Two unused riser openings at the back of each server are closed by these pieces, 100,000 a year, which must let air out through holes no larger than 5 mm and keep radio noise in. Each lies against the front of the rear panel, over an opening 91 mm wide that starts at a ledge 47.5 mm above the server's underside and is open at the top; two M3 screws come from the rear, 103 mm apart and 72 mm up, with no access for a nut. The lid's underside is at 85.1 mm and must squeeze a conductive gasket, 110 x 8 mm and 2 mm thick, by 30%, centred 7 mm ahead of the panel's front face.

The piece has to seal against the panel and, at right angles to it, the lid and the ledge. So it is a channel: 1 mm galvanised steel, stamped and bent twice, 118 mm long.

The upright leg overlaps the 91 mm opening by 13.5 mm at each end. There it has two holes drawn into 1 mm collars and tapped M3, since nobody can hold a nut. A plain lower edge, 0.2 mm above the ledge, would miss the need to keep radio noise in: the ledge is 88 mm long, and a slot leaks by its length, not its height; this one would resonate near 1.7 GHz.

So the lower edge has a foot bent 10 mm forward, with its underside at 48.9 mm, which squeezes a second gasket, 88 x 8 mm and 2 mm thick, onto the ledge by 30%. This gasket is stuck on before the piece goes in, and the piece is pressed down while its screws are driven. The foot is 103 mm long: at the full 118 mm it would pass a rivet in the server's side wall by only 0.2 mm on its way down. The panel is cut 1.5 mm past each end of the ledge and 3 mm below its top; the gaps left there are 1.5 mm wide and 4.4 mm high, within the 5 mm.

The upper leg runs 17 mm forward and carries the gasket. Its top is at 83.7 mm: that leaves 1.4 mm under the lid for a 2 mm gasket, which is the 30% squeeze. The two front corners are rounded by 3 mm.

Fifty-six square vents of 4.5 mm, in four rows of 14 at 6 mm pitch, pass the air and stay within the opening. A fifth row below them would run into the foot's bend.

The model, in CadQuery:

```python
"""Riser blank."""

import cadquery as cq

T = 1.0  # sheet
HEIGHT = 86.1
VENT, VENT_PITCH = 4.5, 6
LEDGE_Z = 47.5
NARROW_BLANK = 118
BLANK_INSET, BLANK_SCREW_Z, BLANK_FLANGE = 7.5, 72, 17
GASKET_T = 2
BLANK_TOP = HEIGHT - T - 0.7 * GASKET_T  # the lid squeezes the gaskets by 30%
FOOT, FOOT_Z = 10, LEDGE_Z + 0.7 * GASKET_T  # the foot squeezes its gasket onto the ledge as much

TAPPED_COLLAR = dict(tap=3, h=1)

length = NARROW_BLANK

# Sheet bent along a line, with an inside radius of one thickness
blank = (
    cq.Workplane("XZ")
    .moveTo(-FOOT, FOOT_Z)
    .lineTo(-2 * T, FOOT_Z)
    .tangentArcPoint((2 * T, 2 * T))
    .lineTo(0, BLANK_TOP - 2 * T)
    .tangentArcPoint((-2 * T, 2 * T))
    .lineTo(-BLANK_FLANGE, BLANK_TOP)
    .lineTo(-BLANK_FLANGE, BLANK_TOP - T)
    .lineTo(-2 * T, BLANK_TOP - T)
    .tangentArcPoint((T, -T))
    .lineTo(-T, FOOT_Z + 2 * T)
    .tangentArcPoint((-T, -T))
    .lineTo(-FOOT, FOOT_Z + T)
    .close()
    .extrude(length / 2, both=True)
    .edges("|Z and <X")
    .fillet(3)
)

# The foot's ends are cut off, bend and all, to pass a rivet in the side wall
foot_ends = (
    cq.Workplane("XY", origin=(0, 0, FOOT_Z))
    .pushPoints([(0, s * length / 2) for s in (1, -1)])
    .rect(3 * FOOT, 2 * BLANK_INSET)
    .extrude(2.5 * T)
)
blank = blank.cut(foot_ends)

vents = (
    cq.Workplane("YZ", origin=(0, 0, 68))
    .rarray(VENT_PITCH, VENT_PITCH, int(length - 4 * BLANK_INSET) // VENT_PITCH, 4)
    .rect(VENT, VENT)
    .extrude(-T)
)
blank = blank.cut(vents)

screws = [(s * (length / 2 - BLANK_INSET), BLANK_SCREW_Z) for s in (1, -1)]
collars = (
    cq.Workplane("YZ", origin=(-T, 0, 0))
    .pushPoints(screws)
    .circle((TAPPED_COLLAR["tap"] + T) / 2)
    .extrude(-TAPPED_COLLAR["h"])
)
bores = (
    cq.Workplane("YZ")
    .pushPoints(screws)
    .circle(TAPPED_COLLAR["tap"] / 2)
    .extrude(-(TAPPED_COLLAR["h"] + T))
)

result = blank.union(collars).cut(bores)
```
